Where two links of a robot's wrist meet, up to 20 screw heads lie in a shallow seat round the outside. They need a cover that people can touch safely and that keeps splashes out.
- Seat: Ø77, 7.5 mm wide, open at the seam's face and closed at the other side by a step up to about Ø80.
- Screw heads: Ø5.5, flush with the seat, centred 4.55 mm from the open side.
- At some seams the next link turns past the open side, 0.5 mm away: no rubbing.
- The cover may stand up to 1 mm above Ø80.
- It must come off by hand to reach the screws, and go back on many times.
- Indoors, cleaned with water and mild cleaners.
- Five per arm, 3,000 a year.

A cover that comes off by hand and goes back many times should need no fastener, so this one is a stretched rubber ring. EPDM stands water and mild cleaners and keeps its tension. It is moulded as a closed ring, with no joint to open.

Moulded, it measures Ø75.8 inside, 1.5% under the seat. That grips all round and presses the rubber onto the screw heads, yet fingers can still roll it off. Outside it is moulded to Ø80. Once stretched it stands about 0.6 mm above that, within the 1 mm allowed.

The width is 7.3 mm, centred in the seat, with 0.1 mm free on each side. The screw heads reach from 1.8 to 7.3 mm from the open side, so all of them are covered. A link that turns past stays about 0.6 mm clear. Both outer edges have a 0.5 mm chamfer, so sleeves and cloths slide over them.

CAD program (CadQuery, mm):

```python
"""Seam band small, drawn as moulded. z = 0 is the seam's face, at the seat's open side; the seat runs from there to z = -7.5."""

import cadquery as cq

LEAD = 0.5  # lead-in chamfer
BAND_THICK, BAND_STRETCH = 1.5, 0.015  # the band is moulded this share under its seat


class Small:
    """J4 to J6, laid out like the large joint."""

    branch_r = 40
    band = 7.5  # the width of the seam band's seat
    seat_r = branch_r - BAND_THICK


s = Small
inner = s.seat_r * (1 - BAND_STRETCH)

result = (
    cq.Workplane("XY", origin=(0, 0, -s.band + 0.1))
    .circle(s.branch_r)
    .extrude(s.band - 0.2)
    .edges("%CIRCLE")
    .chamfer(LEAD)
    .faces(">Z")
    .workplane()
    .hole(2 * inner)
)
```
